The arm lets a 1.5 kg welding torch swivel by hand and stay where it is put. It turns in the eye of an aluminium knuckle, 18 mm in bore and 36 mm long. Behind the eye, an M8 screw with disc springs presses a cap against the knuckle with 790 N. The cap has a pocket 13 mm across flats and 3 mm deep, and must turn with the arm so that the screw does not work loose. In front, the arm carries the torch clamp on an M10 thread, 22 mm deep. A bolt of the clamp points back beside the arm, 28.5 mm from its axis, and ends 24.5 mm behind the clamp's seat. It must swing clear of the knuckle's front face. Heat and spatter come from the torch. 200 a year.

Journal, shoulder and threads share one axis, so the arm is turned from 28 mm free-cutting bar and nickel-plated against rust.

The journal is 17.95 mm for the 18 mm eye. Next to it the arm steps up to 26 mm. That shoulder bears on the knuckle's front and takes the springs' 790 N. The 26 mm part is 28 mm long, so the clamp's bolt clears the knuckle by 3.5 mm at every angle. A lathe tool leaves a radius of 0.2 to 0.4 mm in the corner between journal and shoulder. The eye has a sharp edge and only 0.025 mm of play all round, so on a plain journal that radius would ride on the edge and the shoulder would not sit flat. The journal therefore has an undercut next to the shoulder, 17 mm in diameter and 2 mm wide. There the radius ends at 17.8 mm in diameter at most, inside the 18 mm eye.

At the rear the journal stands 2.5 mm out of the eye, with two flats 12.95 mm apart. The cap's pocket is 3 mm deep, so half a millimetre stays free and the screw presses the cap on the knuckle, not on the arm. The M8 thread is 17 mm deep.

The front stud is 15 mm long. An undercut of 7.8 mm at its root lets the clamp seat square on the shoulder.

The part in CadQuery (millimetres):

```python
"""Torch arm. z = 0 is the middle of the knuckle's eye, and the clamp is towards +z."""

import math
import cadquery as cq

PITCH = 1.25  # ISO metric coarse, M8
DRILL_POINT = 118

TENON_PLAY = 0.05
KNUCKLE_L = 36
ARM_D, ARM_JOURNAL, ARM_END, ARM_STUD = 26, 18, 46, 14
ARM_FLATS = 13
ARM_TENON = 2.5
ARM_POCKET = 3
ARM_TAIL = -KNUCKLE_L / 2 - ARM_TENON
TAP_D, TAP_DEPTH = 8, 17

# Body, with the neck and the stud on its end
arm = (
    cq.Workplane("XY", origin=(0, 0, KNUCKLE_L / 2))
    .circle(ARM_D / 2).extrude(ARM_END - KNUCKLE_L / 2)
    .faces(">Z").edges().chamfer(0.5)
    .faces(">Z").workplane().circle(7.8 / 2).extrude(2.5)
    .faces(">Z").workplane().circle(10 / 2).extrude(ARM_STUD + 1 - 2.5)
    .faces(">Z").edges().chamfer(1)
)

# The journal's undercut keeps the tool's corner radius off the eye's sharp edge
arm = (
    arm.faces("<Z").workplane().circle((ARM_JOURNAL - 1) / 2).extrude(2)
    .faces("<Z").workplane().circle((ARM_JOURNAL - 0.05) / 2).extrude(KNUCKLE_L / 2 - 2 - ARM_TAIL)
    .faces("<Z").edges().chamfer(0.5)
)

# Flats on the tail
af = ARM_FLATS - TENON_PLAY
flats = (
    cq.Workplane("XY", origin=(0, 0, ARM_TAIL))
    .pushPoints([(0, 0.75 * af), (0, -0.75 * af)])
    .rect(2 * af, af / 2)
    .extrude(ARM_POCKET)
)

# A tapped hole is drawn at its major diameter, with the tap drill beyond it
drill_r = (TAP_D - PITCH) / 2
drill_depth = TAP_DEPTH + 3 * PITCH
point = drill_r / math.tan(math.radians(DRILL_POINT / 2))
tapped_hole = (
    cq.Workplane("XZ", origin=(0, 0, ARM_TAIL))
    .polyline([
        (0, -1),
        (TAP_D / 2, -1),
        (TAP_D / 2, TAP_DEPTH),
        (drill_r, TAP_DEPTH),
        (drill_r, drill_depth),
        (0, drill_depth + point),
    ])
    .close()
    .revolve(360, (0, 0), (0, 1))
)

result = arm.cut(flats).cut(tapped_hole)
```
